- Turned by a hand crank, this screw lifts one side of a planer's head and drives a second screw through a bevel gear.
- Datum: bench level, z up along the screw.
- Bevel gear: 10.1 mm bore with a flat 4.3 mm from the axis, z 35 to 50, held by an M5 screw from below.
- Ball bearing 10 × 22 × 6, top at z 56; it takes the thrust.
- Bronze nut, thread 14 × 1.6: its lower face comes down to z 156, its upper face rises to z 337.
- Two limit sleeves, 14.2 bore, 12 long, stop the nut there; 4 mm cross pins.
- Bush, 12 bore, z 417 to 429. Dial, 10.1 bore, z 433 to 439.
- Crank: the same bore and flat, from z 440, seated at z 452, M5 screw on top. 100 N at 85 mm radius.
- The head must not sink by itself. 4,000 a year.

Everything except the gear and bearing goes on from above, so the diameters step down toward the top: 14 mm for the thread, 11.95 in the bush, 9.95 for dial and crank. At the foot a 9.99 mm journal enters the bearing, and the 14 mm shoulder rests on its inner ring.

The thread runs from z 161 to 416. A relief of 11.5 mm below it gives the tool a clean end. The helix angle is atan(1.6 / (π × 13)) = 2.2 degrees, well below the friction angle of steel on bronze, so the head holds.

Milled flats carry the torque at both ends, and each end is tapped M5 × 12. The 4 mm pin holes lie at z 150 and 343, which puts the sleeves' faces exactly at the ends of the nut's travel.

A long turned and threaded piece suits free-cutting steel 11SMnPb30. It is blackened against workshop damp.

The part in OpenSCAD (millimetres):

```openscad
// Right leadscrew.

$fn = 96;

PITCH = 0.8;  // ISO metric coarse thread, M5; screws in metal get thread-locking compound
BED = 63;
DECK = 56;
THINNEST = 5;
THICKEST = 152;
LEADSCREW_D = 14;
CROSS_Z = 22;
BEVEL_TOE = 13;
BEVEL_HUB = 28;
FLAT = 4.2;
DIAL_Z = 433;
CRANK_RELIEF = 0.4;
TOP = 440;
BOSS_TOP = 122;
BEAM_LOW = 92;
eps = 0.01;

// The profile of a shaft from start: [diameter, where it ends] for each step, both ends chamfered
function stepped(start, steps, edge = 0.5) =
    let (
        n = len(steps) - 1,
        first = steps[0][0] / 2,
        last = steps[n][0] / 2,
        end = steps[n][1]
    )
    [
        [0, start], [first - edge, start], [first, start + edge],
        for (i = [0 : n - 1]) each [
            [steps[i][0] / 2, steps[i][1]],
            [steps[i + 1][0] / 2, steps[i][1]]
        ],
        [last, end - edge], [last - edge, end], [0, end]
    ];

BUSH_Z = 417;
NUT_FLANGE = 4;
SLEEVE_L = 12;
// The nut's faces at the ends of its travel
NUT_LOW = BED + THINNEST + BEAM_LOW - NUT_FLANGE;
NUT_HIGH = BED + THICKEST + BOSS_TOP;
THREAD_Z = [NUT_LOW + 5, BUSH_Z - 1];  // its upper end keeps the bush in the cap
SHAFT_Z = [CROSS_Z + BEVEL_TOE + 0.5, TOP + 12];
RIGHT_LEADSCREW = stepped(SHAFT_Z[0], [
    [9.99, DECK],
    [LEADSCREW_D, NUT_LOW],
    [11.5, THREAD_Z[0]],
    [LEADSCREW_D, THREAD_Z[1]],
    [11.95, DIAL_Z],
    [9.95, SHAFT_Z[1]]
]);
LEADSCREW_FLATS = [
    [FLAT, CROSS_Z + BEVEL_TOE, CROSS_Z + BEVEL_HUB + 0.3],
    [FLAT, TOP - CRANK_RELIEF, TOP + 13]
];
PIN_HOLES = [NUT_LOW - SLEEVE_L / 2, NUT_HIGH + SLEEVE_L / 2];

// M5 tap going up from z = 0; its drill goes three pitches deeper than its thread
module tap() {
    translate([0, 0, -eps]) {
        cylinder(d = 5, h = 12 + eps);
        cylinder(d = 5 - PITCH, h = 12 + 3 * PITCH + eps);
    }
}

difference() {
    rotate_extrude() polygon(RIGHT_LEADSCREW);

    // Flats on the +x side of the shaft: [distance from the axis, from z, to z]
    for (f = LEADSCREW_FLATS)
        translate([f[0], -10, f[1]]) cube([10, 20, f[2] - f[1]]);

    // M5 taps in both ends
    translate([0, 0, SHAFT_Z[0]]) tap();
    translate([0, 0, SHAFT_Z[1]]) mirror([0, 0, 1]) tap();

    // Cross holes for the sleeve pins
    for (z = PIN_HOLES)
        translate([0, 0, z]) rotate([0, 90, 0])
            cylinder(d = 4, h = 2 * LEADSCREW_D, center = true);
}
```
